Two driven rollers pass through open-topped notches in a chain enclosure. Those notches must be closed above the rollers, yet the rollers have to lift out once the guide plate overhead is removed.

Datum: midway between the two roller axes, on the chain side of the enclosure's wall. y points toward the chain.

- The rollers are 50 mm in diameter, 44.45 mm to each side.
- The wall's notches are 53 mm wide and open from the axes upward.
- The enclosure's end walls are 88 mm to each side.
- The steel guide plate's underside is 71 mm above the axes.
- The chain's nearest moving face is at y = 4.7.
- No gap at the rollers may let a finger in.
- Nothing but a hand's push loads it.

Needed: 100 a year, for indoor vehicles.

If the closing piece hangs from the guide plate, it leaves with the plate and frees the rollers. So this is a flat apron of 2 mm DC01, welded under the plate and 71 mm deep, down to the roller axes.

Two arches of 26.5 mm radius fit over the rollers and leave 1.5 mm all round. They are open at the bottom, so the apron drops over the rollers from above.

It hangs 0.5 mm behind the enclosure's wall, which lets it slide past when the guide is fitted. With its own 2 mm that puts its back at y = 2.5, 2.2 mm from the chain. At 170 mm wide it is 3 mm short of each end wall, for the same easy entry. Outside each arch a 14 mm leg remains, stiff enough for a hand's push. It needs no bends, only laser cutting.

The part in OpenSCAD (millimetres):

```openscad
// Guard lip. Hangs from the guide plate, just inside the enclosure's wall, and shuts its
// notches down to the rollers' axes. The origin is on the floor under the lip's front face:
// 405 below the brief's datum, and 0.5 nearer the chain.

$fn = 96;

HEIGHT = 480;
DOCK_Z = 430;
SKIN = 2;
GUIDE_T = 4;
WEB_TOP = HEIGHT - GUIDE_T;
PITCH = 12.7;
ROLLER_D = 50;
ROLLER_Z = DOCK_Z - ROLLER_D / 2;
ROLLER_X = [for (k = [-5:5]) PITCH * (7 * k + (k == 5 ? 1 : 0) - (k == -5 ? 1 : 0))];
DRIVEN = [4, 5];  // of the vehicle's eleven rollers, the two that pass through the notches
GUARD_GAP = 1.5;
DRIVE_SLOT = [170, 26];
DRIVE_X = (ROLLER_X[DRIVEN[0]] + ROLLER_X[DRIVEN[1]]) / 2;
NOTCH_R = ROLLER_D / 2 + GUARD_GAP;

// Notches that hug half of each roller, and are open upward (1) or downward (-1).
module roller_notches(places, open_to) {
    for (x = places)
        hull()
            for (z = [0, 2 * ROLLER_D])
                translate([x, ROLLER_Z + open_to * z])
                    circle(r = NOTCH_R);
}

GUARD_HALF = DRIVE_SLOT[0] / 2 + 4;
DRIVE_NOTCHES = [for (k = DRIVEN) ROLLER_X[k] - DRIVE_X];

module lip() {
    translate([0, SKIN, 0])
        rotate([90, 0, 0])
            linear_extrude(height = SKIN)
                difference() {
                    translate([-(GUARD_HALF - 2 * SKIN), ROLLER_Z])
                        square([2 * (GUARD_HALF - 2 * SKIN), WEB_TOP - ROLLER_Z]);
                    roller_notches(DRIVE_NOTCHES, -1);
                }
}

lip();
```
